On a 30 mm shaft in a robot's wrist, a bevel pinion pushes back toward a ball bearing. Something has to carry that push across the gap between them.

- Gap: 54 mm, from the pinion's back face to the bearing's inner ring.
- The pinion's back is 46 mm across and also seats on a shoulder of the shaft, which must stay its stop.
- The bearing's inner ring is 43 mm across; its outer ring stands still.
- Push: up to 2.4 kN, of which 0.9 comes from the pinion and 1.5 from a second shaft that runs inside this one and bears on its end.
- It turns with the shaft at up to 2,450 rpm, in grease.
- It slides on by hand during assembly.
- Quantity: 40 a year.

A plain tube does it, turned from S235 and left soft, since nothing rubs on it.

It is 38 mm outside, so its end lies wholly on the 43 mm inner ring and keeps away from the outer one. The bore is 30.15 mm, which slides over the shaft by hand. That leaves a wall of 3.9 mm and 420 mm² of end face, and 2.4 kN makes 5.7 MPa.

The length matters most. At 53.95 mm it is 0.05 mm shorter than the gap, so it can't hold the pinion off the shaft's shoulder. It takes the push once shaft and pinion have moved back that far. Both ends are faced square in the lathe.

CAD program (CadQuery, mm):

```python
"""Pinion sleeve. z = 0 is where the axes of the pinion and its mate meet; the pinion's back is at z = 58, the bearing at z = 112."""

import cadquery as cq

SHAFT_D = 30
PINION_BACK = 58
NECK_BEARING_Z = 112

result = (
    cq.Workplane("XY", origin=(0, 0, PINION_BACK))
    .circle(38 / 2)
    .circle((SHAFT_D + 0.15) / 2)
    .extrude(NECK_BEARING_Z - 0.05 - PINION_BACK)
)
```
